- The right-hand half of a toy's gearbox. It holds motor, gears and crankshaft, and carries the right leg. A cover closes it 9.5 mm left of the toy's middle plane.
- Positions are from the hip pin's axis, sideways distances from the middle plane.
- Motor: 20.1 mm can with flats 15.1 apart, 3 forward and 20.3 up; rear face 15.5 right, with a 9.9 mm boss 2 long and two terminals 3 long, 5 before and behind the motor's axis and 5.2 above it.
- 2 mm pins: hip; leg rod, 10 forward; first gear, 3 forward and 10.4 up; third gear, 4.8 forward and 9.4 down.
- Gears on the first, hip and third pins start 9.8, 5.5 and 1.3 left.
- Crank: 7.4 mm journal, 20 down, 9.5 to 12.7 right; its disc runs outside that.
- Leg bar and rod run 20.5 and 17.5 right.
- An arm link's eye, 20.2 right at motor height, rides on a ball and may not drift inward by more than 1 mm.
- Loads: 55 N down at the leg; 50 N on the journal.
- 200,000 a year; filled by hand from the open side.

Motor, pins and gears are dropped in from the left, so their seats must open that way. The case is a deep tray with bosses on its floor, which suits injection moulding in ABS. The wall is 1.4 mm.

- **Gears:** the bosses end 0.2 mm short of each gear and set its place along its pin.
- **Motor:** the first gear's boss also forms the bed for the can's lower flat, and two ribs bear on the upper one. The rear boss sits in a 10 mm hole.
- **Crank:** the box is 12.5 mm deep to the right here, against 17 mm above, so the crank's disc runs outside it. The bearing is 2.5 mm long behind its lead-in: 50/(7.4 × 2.5) = 2.7 MPa.
- **Leg:** outside bosses reach to 0.2 mm from bar and rod. The hip pin sits in its boss for 5.4 mm, so 55 N gives 5 MPa on average. But the bar's middle is 22.3 mm right, 4.7 mm outside the middle of that seat. If this boss alone kept the pin straight, its mouth would see 5.1 × (1 + 6 × 4.7/5.4) = 32 MPa, and ABS yields at about 40. The pin's far end in the cover takes a share, but the margin is small.
- **Link:** two outside rails stop its eye after 0.6 mm.
- **Cover:** three lugs with pilots take its screws.

The model, in CadQuery:

```python
"""Gearbox case. X runs to the rear, Y up and Z to the left from the toy's middle plane; the hip pin's axis is at X = -4, Y = 90."""

import math
import cadquery as cq

RIGHT = -1
RIB = 1.2
DRAFT = 1
GAP = 0.15
END_PLAY = 0.2
PILOT_D = 1.8
SHORT_PIN = 12
LONG_PIN = 20
PIN_SEAT_D = 2.04
MOTOR_FLATS = 15.1
MOTOR_TAIL_D = 9.9
MOTOR_TAGS = ((5, 5.2), (-5, 5.2))
MOTOR_Y = -7
MODULE = 0.5
OPENED = 0.1
STAGES = ((8, 31), (11, 32), (10, 32), (10, 36))  # pinion and wheel, from the motor to the crankshaft: 130 to 1
GEAR_Z = (9.8, 5.5, 1.3)
FIRST_PIN_END, THIRD_PIN_END, THIRD_BOSS_D = 17.4, 15.9, 3.95
JOURNAL_D = 7.4
JOURNAL_Z = 9.5
BOX_FRONT, BOX_BACK, BOX_LOW, BOX_TOP = -19.2, 7.2, 58.7, 120
BOX_STEP, BOX_HALF, BOX_SLIM = 77, 17, 12.5  # its half width above and below the step
BOX_WALL, BOX_SPLIT, BOX_DRAFT = 1.4, 9.5, 0.6
GEARBOX = ((BOX_FRONT, 71, 6), (-11, BOX_LOW, 8), (BOX_BACK, BOX_LOW, 11), (BOX_BACK, BOX_TOP, 3), (BOX_FRONT, BOX_TOP, 3))
BOX_LUGS = ((-7, BOX_TOP + 2.8, -90), (-22, 98, 0), (-17.4, 63.3, 34))
KEEPER, KEEPER_PITCH, KEEPER_GAP = (-8.4, 3.4), 4.8, 0.6  # two rails behind each link's eye: from, to; apart; from the eye
LEG_Y, CRANK_Z, HIP_Z = -4, 70, 90
ROD_OFFSET = -10
BAR_X, BAR_THICK = 22.3, 3.5  # middle and thickness of each layer
ROD_X = 18.1
ROD_THICK = 1.21
EYE_X = 20.2  # the link's eye reaches in to here, so that the ball stays 2 mm or more inside either end


def gear_centres():
    """Motor, three compound gears and crankshaft. The middle gear runs on the hip pin."""
    first, second, third, fourth = (MODULE * (a + b) / 2 + OPENED for a, b in STAGES)
    span = HIP_Z - CRANK_Z
    rise = (span**2 + fourth**2 - third**2) / (2 * span)
    under_motor = HIP_Z + math.sqrt(second**2 - (MOTOR_Y - LEG_Y) ** 2)
    third_gear = (LEG_Y - math.sqrt(fourth**2 - rise**2), CRANK_Z + rise)
    return (MOTOR_Y, under_motor + first), (MOTOR_Y, under_motor), (LEG_Y, HIP_Z), third_gear, (LEG_Y, CRANK_Z)


MOTOR, FIRST, HIP, THIRD, CRANK = gear_centres()
ROD_PIVOT = (LEG_Y + ROD_OFFSET, HIP_Z)
OUTER_BOSSES = ((HIP, BAR_X - BAR_THICK / 2 - END_PLAY), (ROD_PIVOT, ROD_X - ROD_THICK / 2 - END_PLAY))  # on the gearbox: place, end


def oblong(x0, x1, y0, y1, r=0):
    return (x0, y0, r), (x1, y0, r), (x1, y1, r), (x0, y1, r)


def outline(corners, grow=0, z=0):
    """The closed wire through convex corners that run anticlockwise, moved outward by grow."""
    points, arcs, edges = [cq.Vector(x, y, z) for x, y, _ in corners], [], []
    for k, (*_, r) in enumerate(corners):
        come = (points[k] - points[k - 1]).normalized()
        go = (points[(k + 1) % len(points)] - points[k]).normalized()
        turn = come.getAngle(go)
        outward = (come - go).normalized()
        corner = points[k] + outward * (grow / math.cos(turn / 2))
        r = r and r + grow
        back = r * math.tan(turn / 2)
        arcs.append((corner - come * back, corner - outward * (r / math.cos(turn / 2) - r), corner + go * back))
    for (start, middle, end), following in zip(arcs, arcs[1:] + arcs[:1]):
        if start != end:
            edges.append(cq.Edge.makeThreePointArc(start, middle, end))
        edges.append(cq.Edge.makeLine(end, following[0]))
    return cq.Wire.assembleEdges(edges)


def prism(corners, z0, z1, draft=DRAFT, grow=0):
    """An outline drawn from z0 to z1. It narrows on the way by the draft, or widens if that is negative."""
    far = grow - abs(z1 - z0) * math.tan(math.radians(draft))
    return cq.Workplane(obj=cq.Solid.makeLoft([outline(corners, grow, z0), outline(corners, far, z1)], True))


def rib(x0, x1, y0, y1, z0, z1):
    """A rib with its free edge at z0, which thickens toward its root."""
    return prism(oblong(x0, x1, y0, y1), z0, z1, -0.6)


def turned(x, y, profile):
    """A body of revolution about the upright axis through x, y, from points (radius, height)."""
    plane = cq.Plane(origin=(x, y, 0), xDir=(0.8, 0.6, 0), normal=(0.6, -0.8, 0))
    return cq.Workplane(plane).polyline(profile).close().revolve(360, (0, 0), (0, 1))


def post(x, y, d, z0, z1, draft=0):
    """A round boss or hole of diameter d at z0, which widens toward z1 by the draft."""
    end = d / 2 + abs(z1 - z0) * math.tan(math.radians(draft))
    return turned(x, y, [(0, z0), (d / 2, z0), (end, z1), (0, z1)])


def bore(x, y, d, z0, z1, lead=0.3, draft=0):
    """A hole from z0 to z1, with a lead-in at z0."""
    way, end = math.copysign(1, z1 - z0), d / 2 - abs(z1 - z0) * math.tan(math.radians(draft))
    return turned(x, y, [(0, z0), (d / 2 + lead, z0), (d / 2, z0 + way * lead), (end, z1), (0, z1)])


def pilot(x, y, joint, side, d=PILOT_D, deep=20):
    """The hole that a screw forms its thread in; it has its size halfway down the thread."""
    return bore(x, y, d + 0.06, joint, joint + side * deep, draft=0.6)


def pin_seat(x, y, z0, z1, lead=0.3):
    """A hole that a steel pin slips into; it has its size at the bottom."""
    return bore(x, y, PIN_SEAT_D + 2 * abs(z1 - z0) * math.tan(math.radians(0.6)), z0, z1, lead, 0.6)


def gearbox_body(inset, side):
    """Wide round motor and gears, slim between the cranks."""
    body = prism(GEARBOX, BOX_SPLIT, side * (BOX_HALF - inset), BOX_DRAFT, -inset)
    return body.cut(prism(oblong(-30, 30, 40, BOX_STEP + inset), side * (BOX_SLIM - inset), side * 20, -DRAFT))


def lugs(z):
    lug = prism(oblong(-2.5, 3.6, -2.5, 2.5, 2.2), BOX_SPLIT, z)
    return [lug.rotate((0, 0, 0), (0, 0, 1), turn).translate((x, y, 0)) for x, y, turn in BOX_LUGS]


def outer_fittings(side):
    """Bosses that space leg bar and rod from the wall, and the rails that keep the link's eye on its ball."""
    wall = side * (BOX_HALF - 0.5)
    rails = [MOTOR[1] + s * KEEPER_PITCH / 2 for s in (1, -1)]
    return [*(post(*at, 6, side * end, wall, DRAFT) for at, end in OUTER_BOSSES),
            *(rib(*KEEPER, y - RIB / 2, y + RIB / 2, side * (EYE_X - KEEPER_GAP), wall) for y in rails)]


def tail_seat():
    """The hole for the motor's rear boss; the rails pass over it."""
    return bore(*MOTOR, MOTOR_TAIL_D + 0.1, BOX_WALL - BOX_HALF, -BOX_HALF - 0.7)


def third_web(side):
    """It ties the third gear's boss to the step in the wall."""
    return rib(THIRD[0] - 1.6, THIRD[0] + 1.6, BOX_STEP + 1, THIRD[1], side * (BOX_SLIM - BOX_WALL + 0.1), side * (BOX_HALF - 1))


wall, (under, over) = 1 - BOX_HALF, (MOTOR[1] + s * (MOTOR_FLATS / 2 + 0.05) for s in (-1, 1))
first_end, hip_end, third_end = (z - END_PLAY for z in GEAR_Z)

case = gearbox_body(0, RIGHT)
for fitting in [*lugs(BOX_SPLIT - 8), *outer_fittings(RIGHT)]:
    case = case.union(fitting)
case = case.cut(gearbox_body(BOX_WALL, RIGHT))

# bosses that the gears run against
case = (
    case.union(post(*HIP, 4.8, hip_end, wall, BOX_DRAFT))
    .union(post(*THIRD, THIRD_BOSS_D, third_end, wall, BOX_DRAFT))
    .union(post(*ROD_PIVOT, 4.4, -12, wall, DRAFT))
    .union(post(*CRANK, JOURNAL_D + 2.6, -JOURNAL_Z - END_PLAY, 0.5 - BOX_SLIM, DRAFT))
    .union(third_web(RIGHT))
)

# the first gear's boss is also the bed of the motor; two ribs bear on the can's other flat
case = case.union(prism(oblong(MOTOR_Y - 2.25, MOTOR_Y + 2.25, FIRST[1] - 2.25, under, 2), wall, first_end, BOX_DRAFT))
for x in (4, -4):
    case = case.union(prism(oblong(MOTOR_Y + x - 0.8, MOTOR_Y + x + 0.8, over, BOX_TOP - 0.6), wall, 5, BOX_DRAFT))

# seats for the four pins
case = (
    case.cut(pin_seat(*FIRST, first_end, FIRST_PIN_END - SHORT_PIN - 0.1, 0.1))
    .cut(pin_seat(*THIRD, third_end, THIRD_PIN_END - LONG_PIN - 0.1))
    .cut(post(*HIP, 2.4, -15, 6, 0.6))
    .cut(post(*ROD_PIVOT, 2.4, -15, -11, 0.6))
)
for at in (HIP, ROD_PIVOT):
    case = case.cut(pin_seat(*at, -14.9, BAR_THICK / 2 - BAR_X, 0.1))

# the crank's bearing, holes for the motor's rear boss and terminals, and the screws
case = case.cut(bore(*CRANK, JOURNAL_D + GAP, -BOX_SLIM, -9)).cut(tail_seat())
for x, y in MOTOR_TAGS:
    case = case.cut(post(MOTOR_Y + x, MOTOR[1] + y, 2.1, -18, -15))
for x, y, _ in BOX_LUGS:
    case = case.cut(pilot(x, y, BOX_SPLIT, RIGHT, deep=8))

result = case
```
